We need the piece that carries the head of a small walking robot. It spans the gap between the chest plate and the back plate, whose facing sides are 60 mm apart. Both are 2.5 mm thick.

Take the chest's rear face as datum. The chest has two slots, 11.96 x 2.7 mm, at 10 mm either side of the middle, and its joint is permanent. The back plate has two slots, 12.2 x 2.7 mm, at the same places, and a 3.2 mm hole midway between them. It must come off for repairs with a screwdriver.

The neck servo's 21 mm horn sits on top, 25.5 mm behind the datum. It is held from below by four 1.7 mm screws at 7 mm to each side and 3.5 mm fore and aft, with an M3 screw up its centre. Head and lid weigh about 3.1 N, centred 13 mm behind the horn's axis. The arms start 19 mm from the middle, so keep inside that. 600 a year.

The bridge is a short flat beam, so it is laser-cut from 2.5 mm MDF. At 34 mm wide it stays 2 mm clear of each arm.

The weakest section runs through the horn's 7 mm centre hole, where 27 mm of width is left. The head's weight acts 38.5 mm from the chest, so the rear end carries 3.1 × 38.5 / 60 = 2.0 N, and the section sees 2.0 × 34.5 = 69 N mm. Divided by 27 × 2.5² / 6 = 28 mm³, that is 2.5 MPa, far below what MDF stands in bending.

Each end has two 12 mm tabs that reach 2.5 mm, flush with the far face. In the chest's 11.96 mm slots they grip for gluing. In the back plate's wider slots they slide, so that plate comes off.

MDF holds no thread in its edge. A 3.2 mm slot therefore runs 8.5 mm in from the rear edge, crossed by a pocket for an M3 nut. The 4 mm of wood between nut and edge takes the screw's pull. Chamfers of 0.4 mm lead the tabs in.

The model, in CadQuery:

```python
"""Bridge. Its y = 0 is the chest plate's front face, 2.5 mm ahead of the brief's datum; +y runs toward the back plate."""

import cadquery as cq

T = 2.5  # MDF sheet
PLAY = 0.2  # of a sheet, a nut or a screwed tab in its slot
LEAD_IN = 0.4  # chamfer on a tab's corners
M3_CLEAR = 3.2
NUT_FLATS = 5.5
NUT_H = 2.4
NUT_WALL, NUT_SLOT = 4, 8.5  # trapped nut: wood under the nut, length of the screw's slot
SMALL_CLEAR = 2
HORN_CENTRE_HOLE = 7
HORN_HOLES = [(x, y) for x in (-7, 7) for y in (-3.5, 3.5)]
BRIDGE_W = 34
BRIDGE_TAB = 12
BRIDGE_TAB_X = 10
PIN_L = 60  # between the facing sides of the chest plate and the back plate
BACK_Y = T + PIN_L  # front face of the back plate
NECK_Y = 28


def tab(length, turn, reach=T):
    """A tab with lead-in corners, standing on the origin; turn 0 points it toward +y."""
    half = length / 2
    return (
        cq.Workplane("XY")
        .polyline([(-half, 0), (half, 0), (half, reach - LEAD_IN), (half - LEAD_IN, reach), (LEAD_IN - half, reach), (-half, reach - LEAD_IN)])
        .close()
        .extrude(T)
        .rotate((0, 0, 0), (0, 0, 1), turn)
    )


def horn_holes(body, y):
    return (
        body.moveTo(0, y)
        .circle(HORN_CENTRE_HOLE / 2)
        .cutBlind(T)
        .pushPoints([(hx, y + hy) for hx, hy in HORN_HOLES])
        .circle(SMALL_CLEAR / 2)
        .cutBlind(T)
    )


def nut_trap(body, y, way):
    """A screw slot with a cross pocket for its nut, running in from an edge toward +y (way 1) or -y (way -1)."""
    return (
        body.moveTo(0, y + way * NUT_SLOT / 2)
        .rect(M3_CLEAR, NUT_SLOT)
        .cutBlind(T)
        .moveTo(0, y + way * (NUT_WALL + (NUT_H + PLAY) / 2))
        .rect(NUT_FLATS + PLAY, NUT_H + PLAY)
        .cutBlind(T)
    )


bridge = cq.Workplane("XY").moveTo(0, T + PIN_L / 2).rect(BRIDGE_W, PIN_L).extrude(T)
for y, turn in ((T, 180), (BACK_Y, 0)):
    for x in (-BRIDGE_TAB_X, BRIDGE_TAB_X):
        bridge = bridge.union(tab(BRIDGE_TAB, turn).translate((x, y, 0)))
bridge = horn_holes(bridge, NECK_Y)
bridge = nut_trap(bridge, BACK_Y, -1)

result = bridge
```
